- Closes the four arm joints of a small folding quadcopter and carries its circuit board. z is from the ground, nose toward −y, in mm.
- Below: a shell with its seat at z 19.3 and 3.05 posts at x ±17.8, y ±19.0 that end at z 17.3. Screws 1.4 × 6 come up through them, heads seated at z 14.2.
- Arms with 3.2 eyes turn on these axes, top faces at z 19.2.
- Circuit board, 0.8 thick, underside at z 21.6. Screw holes at (8.3, −3) and (−8.3, 8.2); 1.4 locating holes at (−8.3, −3) and (8.3, 8.2). Plugs are pressed in near its corners.
- Camera: 1.65 pins at y −26.7, z 11.4, in slots open at the top that must be shut. Housing 7.1 high; travel from level to 45° down.
- Cover hooks catch under this part at x ±9.3, y −13.5 and at x 0, y 23.9.
- 200,000 a year.

Four separate shoulder caps would need aligning one by one. A single ABS moulding closes all the joints at once and gives the board a floor: a deck 1 mm thick from z 19.3.

Bosses of 3.05 mm go down to z 17.3 and complete the pivots. With a 1.1 mm pilot hole, each screw reaches 2.9 mm into them, tip included.

The board stands 1.3 mm above the deck on two screw bosses and two pegs. Small rests under its corners take the push of the plugs. Keels under the deck tie the front shoulders to the rear ones, and a fence stiffens the narrow front bar.

Two fingers reach down to z 12.4 and shut the camera's slots. Beside them, two wedges have a flat that stops the housing at level and a slope that stops it at 45°. Openings in the deck let hooks and leads through. Everything lies along the mould's draw, so there are no slides.

The part in FreeCAD (millimetres):

```python
"""Shoulder frame."""

import FreeCAD as App
import Part
from FreeCAD import Vector
from math import atan2, cos, degrees, hypot, radians, sin, tan

WALL = 1  # all ABS mouldings
DRAFT = 0.6
PLAY = 0.15  # more than the 0.1 that mouldings vary by
ROTOR_X, ROTOR_Y = 31, 25.4
ARM_ANGLE, ARM_LENGTH = 26, 14.7
PIVOT_X = ROTOR_X - ARM_LENGTH * cos(radians(ARM_ANGLE))
PIVOT_Y = ROTOR_Y - ARM_LENGTH * sin(radians(ARM_ANGLE))
TILT_Y, TILT_Z = -26.7, 11.4
TILT = 45  # level to this far down
CORNERS = {"front left": (1, -1), "front right": (-1, -1), "rear left": (1, 1), "rear right": (-1, 1)}
NOSE_Y, TAIL_Y = -33, 27
BODY_PLAN = [(9.15, NOSE_Y), (12, -13), (12, 16), (10.3, 26.6)]  # left half at the waist
WAIST_Z = 15.2
FRAME_Z = 19.3
RIM_Z = 23.3
WAIST_WALL = 1.15  # the draft thins it to WALL at rim and belly
CHEST_Y = -21
RIB_T = 1.2
SHOULDER_R = 4.2
SHOULDER_EDGE = 20.1
SHOULDER_TOP = 21.4
SHOULDER_CHAMFER = 1.2
SHOULDER_SIDES = {-1: (40, 28), 1: (27, 6)}  # front and rear: angles of the window side and of the closed side
EYE_D = 3.2
POST_D, POST_SPLIT_Z = EYE_D - PLAY, 17.3  # the post stands on the shell, and the frame's boss continues it
LEAF_GAP = 0.05
PIVOT_SCREW = 6
BOARD_SCREW = 4
PILOT_D = 1.1
BOSS_D = 3
HOOK_X = 9.3
HOOK_Y = -13.5
HOOK_W = 2.7
TAIL_HOOK_Y = 23.9
HUB_R = 3
CAMERA_H = 7.1
CAMERA_FACE = -2.6
HANGER_X = 6.8
HANGER_T = 1.15
HANGER_SLOT = 1.8
TRUNNION_D = HANGER_SLOT - PLAY
TILT_STOP_XS = (3.4, 6.3)
BOARD_Z, BOARD_T = 21.6, 0.8
BOARD_TOP = BOARD_Z + BOARD_T
BOARD_SCREWS = [(8.3, -3), (-8.3, 8.2)]
BOARD_PEGS = [(-8.3, -3), (8.3, 8.2)]
PEG_D = 1.2
BOARD_RESTS, BOARD_REST_D = [(sx * 9.6, y) for sx in (1, -1) for y in (-11, 16.2)], 1.3  # under its corners, where the plugs are pressed in
FRAME_FRONT, FRAME_BAR_Y = -29.4, -25.4
FRAME_WINDOW = (6.3, -8.6, 13.4)  # half width, front, rear
FRAME_TAIL_WINDOW = (8.8, 15.4)  # half width, front
KEEL_X, KEEL_YS, KEEL_Z = 9.7, (-11.6, 15), 16.7


def polar(radius, angle, about=(0, 0)):
    return about[0] + radius * cos(radians(angle)), about[1] + radius * sin(radians(angle))


def outline(points, z):
    corners = [Vector(x, y, z) for x, y in points]
    return Part.makePolygon(corners + corners[:1])


def symmetric(left):
    """An outline from its half at +x."""
    return [*left, *((-x, y) for x, y in reversed(left))]


def rect(x0, x1, y0, y1):
    return [(x0, y0), (x1, y0), (x1, y1), (x0, y1)]


def inset(points, amount):
    """Moves the sides of a counterclockwise outline inward."""
    normals = []
    for (x0, y0), (x1, y1) in zip(points, points[1:] + points[:1]):
        length = hypot(x1 - x0, y1 - y0)
        normals.append(((y0 - y1) / length, (x1 - x0) / length))
    moved = []
    for i, (x, y) in enumerate(points):
        (ax, ay), (bx, by) = normals[i - 1], normals[i]
        k = amount / (1 + ax * bx + ay * by)
        moved.append((x + k * (ax + bx), y + k * (ay + by)))
    return moved


def at_corner(shape, sx, sy=1):
    """A shape of the rear left corner, mirrored to another."""
    shape = shape.mirror(Vector(0, 0, 0), Vector(1, 0, 0)) if sx < 0 else shape
    return shape.mirror(Vector(0, 0, 0), Vector(0, 1, 0)) if sy < 0 else shape


def prism(points, start, end, taper=DRAFT):
    """Extrudes an outline from start to end along z; the draft narrows it toward end, or widens it if negative."""
    if not taper:
        return Part.Face(outline(points, start)).extrude(Vector(0, 0, end - start))
    narrowed = inset(points, abs(end - start) * tan(radians(taper)))
    return Part.makeLoft([outline(points, start), outline(narrowed, end)], True, True)


def rod(radius, at, start, end, taper=DRAFT):
    """A round prism."""
    base, way, length = Vector(at[0], at[1], start), Vector(0, 0, end - start), abs(end - start)
    if not taper:
        return Part.makeCylinder(radius, length, base, way)
    return Part.makeCone(radius, radius - length * tan(radians(taper)), length, base, way)


def across(points, x0=-20, x1=20):
    """Extrudes a side view (y, z) along x."""
    corners = [Vector(x0, y, z) for y, z in points]
    return Part.Face(Part.makePolygon(corners + corners[:1])).extrude(Vector(x1 - x0, 0, 0))


def body_plan(amount=0):
    return inset(symmetric(BODY_PLAN), amount)


def shoulder_plan(sy, radius, root, z):
    window, closed = SHOULDER_SIDES[sy]
    pivot = (PIVOT_X, PIVOT_Y)
    a, b = polar(radius, window - 90, pivot), polar(radius, closed + 90, pivot)
    points = [a, (root, a[1] - (a[0] - root) * tan(radians(window))), (root, b[1] - (b[0] - root) * tan(radians(closed))), b]
    corners = [Vector(x, y, z) for x, y in points]
    arc = Part.Arc(corners[3], Vector(*polar(radius, ARM_ANGLE, pivot), z), corners[0])
    return Part.Wire(Part.makePolygon(corners).Edges + [arc.toShape()])


def shoulder(sx, sy, radius, start, end, taper=DRAFT, root=8):
    """A prism of a shoulder's plan."""
    plan = shoulder_plan(sy, radius, root, start)
    if taper:
        step = abs(end - start) * tan(radians(taper))
        solid = Part.makeLoft([plan, shoulder_plan(sy, radius - step, root + step, end)], True, True)
    else:
        solid = Part.Face(plan).extrude(Vector(0, 0, end - start))
    return at_corner(solid, sx, sy)


LEAF_X = PIVOT_X - HUB_R - LEAF_GAP  # the shell has a spring leaf beside each arm's hub; this is its face toward the hub


def pivot_post(at, root):
    """Half of an arm's post, from its root to where the halves meet."""
    post = rod(POST_D / 2, at, root, POST_SPLIT_Z)
    return post.makeChamfer(0.3, [e for e in post.Edges if abs(e.CenterOfMass.z - POST_SPLIT_Z) < 0.001])


def make_shoulder_frame():
    """The four shoulder tops with their screw bosses, on a deck that carries the flight board."""
    deck_top, inner = FRAME_Z + WALL, body_plan(WAIST_WALL + 0.05)
    ledge = HOOK_X + PLAY
    caps = []
    for sx, sy in CORNERS.values():
        caps.append(shoulder(sx, sy, SHOULDER_R - 0.04, FRAME_Z, SHOULDER_EDGE, 0, 6))
        slope = degrees(atan2(SHOULDER_CHAMFER, SHOULDER_TOP - SHOULDER_EDGE))
        caps.append(shoulder(sx, sy, SHOULDER_R - 0.04, SHOULDER_EDGE, SHOULDER_TOP, slope, 6))
    frame = caps[0].multiFuse(caps[1:])
    frame = frame.cut(prism(body_plan(WAIST_WALL - 0.1), deck_top, RIM_Z, 0))
    deck = prism(inner, FRAME_Z, deck_top, 0).common(prism(rect(-20, 20, FRAME_FRONT, TAIL_Y), FRAME_Z, deck_top, 0))
    frame = frame.fuse(deck).removeSplitter()
    for sx, sy in CORNERS.values():
        pivot = (sx * PIVOT_X, sy * PIVOT_Y)
        tongue = prism(body_plan(0.04), FRAME_Z, RIM_Z).cut(prism(body_plan(WAIST_WALL - 0.05), FRAME_Z, RIM_Z, -DRAFT))
        tongue = tongue.common(shoulder(sx, sy, SHOULDER_R - 0.08, FRAME_Z, RIM_Z))
        frame = frame.fuse(tongue)
        pocket_top = SHOULDER_TOP - WALL
        pocket = shoulder(sx, sy, SHOULDER_R - 1.3, FRAME_Z, pocket_top)
        pocket = pocket.cut(rod(POST_D / 2 + 0.4, pivot, FRAME_Z, pocket_top, -DRAFT))
        pocket = pocket.common(at_corner(prism(rect(LEAF_X - 2, ROTOR_X, 0, TAIL_Y), FRAME_Z, pocket_top), sx, sy))
        frame = frame.cut(pocket)
        frame = frame.fuse(pivot_post(pivot, FRAME_Z))
        frame = frame.cut(rod(PILOT_D / 2, pivot, POST_SPLIT_Z, WAIST_Z - WALL + PIVOT_SCREW + 0.5, 0))
    # Windows for hooks and leads
    hook_end = HOOK_Y - HOOK_W / 2 - 0.3
    front = symmetric([(HANGER_X + 0.6, FRAME_BAR_Y), (ledge - 0.6, hook_end - 2), (ledge, hook_end), (ledge, HOOK_Y + HOOK_W / 2 + 0.3)])
    middle = rect(-FRAME_WINDOW[0], FRAME_WINDOW[0], *FRAME_WINDOW[1:])
    tail = symmetric([FRAME_TAIL_WINDOW, (FRAME_TAIL_WINDOW[0] - 0.4, TAIL_HOOK_Y + PLAY)])
    for window in (front, middle, tail):
        frame = frame.cut(prism(window, FRAME_Z, deck_top, 0))
    frame = frame.removeSplitter()
    # A fence that stiffens the front bar and runs into the shoulders' tongues
    fence_top = RIM_Z - 0.3
    fence = prism(inner, deck_top, fence_top)
    for sx in (1, -1):
        link = prism(body_plan(WALL / 2), deck_top, fence_top)
        fence = fence.fuse(link.common(shoulder(sx, -1, SHOULDER_R - 0.2, deck_top, fence_top)))
    (x0, y0), (x1, y1) = front[:2]
    opening = symmetric([(x0, y0), (2 * x1 - x0, 2 * y1 - y0)])  # the front window's sides, run on past the fence's end
    fence = fence.cut(prism(opening, deck_top, fence_top, -DRAFT))
    fence = fence.cut(prism(rect(-HANGER_X, HANGER_X, FRAME_FRONT + RIB_T, FRAME_BAR_Y - RIB_T), deck_top, fence_top, -DRAFT))
    fence = fence.common(prism(rect(-20, 20, FRAME_FRONT, hook_end - 2), deck_top, fence_top))
    frame = frame.fuse(fence.removeSplitter())
    for sx in (1, -1):  # keels that tie the front shoulders to the rear ones
        frame = frame.fuse(at_corner(prism(rect(KEEL_X, KEEL_X + WALL, *KEEL_YS), FRAME_Z, KEEL_Z), sx))
    # Board supports
    for at in BOARD_SCREWS:
        frame = frame.fuse(rod(BOSS_D / 2, at, deck_top, BOARD_Z))
        frame = frame.fuse(rod(BOSS_D / 2, at, FRAME_Z, BOARD_TOP - BOARD_SCREW - PLAY))
        frame = frame.cut(rod(PILOT_D / 2, at, WAIST_Z, BOARD_Z, 0))
    for at in BOARD_PEGS:
        frame = frame.fuse(rod(PEG_D / 2 + 0.4, at, deck_top, BOARD_Z))
        frame = frame.fuse(rod(PEG_D / 2, at, BOARD_Z, BOARD_TOP + 0.3, 3))
    for at in BOARD_RESTS:
        frame = frame.fuse(rod(BOARD_REST_D / 2, at, deck_top, BOARD_Z))
    # Fingers that shut the camera's hangers, and its stops: the flat for level, the slope for full tilt
    top = TILT_Z + CAMERA_H / 2 + 0.02
    apex = TILT_Y - (top - TILT_Z) * tan(radians(TILT / 2))
    stop = [(TILT_Y + CAMERA_FACE + 0.1, top), (apex, top), (apex + 0.4, top + 0.4 * tan(radians(TILT))), (apex + 0.5, FRAME_Z), (TILT_Y + CAMERA_FACE, FRAME_Z)]
    for sx in (1, -1):
        finger = rect(HANGER_X + 0.05, HANGER_X + HANGER_T + 0.1, TILT_Y - HANGER_SLOT / 2, TILT_Y + HANGER_SLOT / 2)
        frame = frame.fuse(at_corner(prism(finger, FRAME_Z, TILT_Z + TRUNNION_D / 2 + PLAY), sx))
        blade = at_corner(prism(rect(*TILT_STOP_XS, NOSE_Y, CHEST_Y), FRAME_Z, TILT_Z), sx)
        frame = frame.fuse(blade.common(across(stop)))
    return frame.removeSplitter()


result = make_shoulder_frame()
Part.show(result)
```
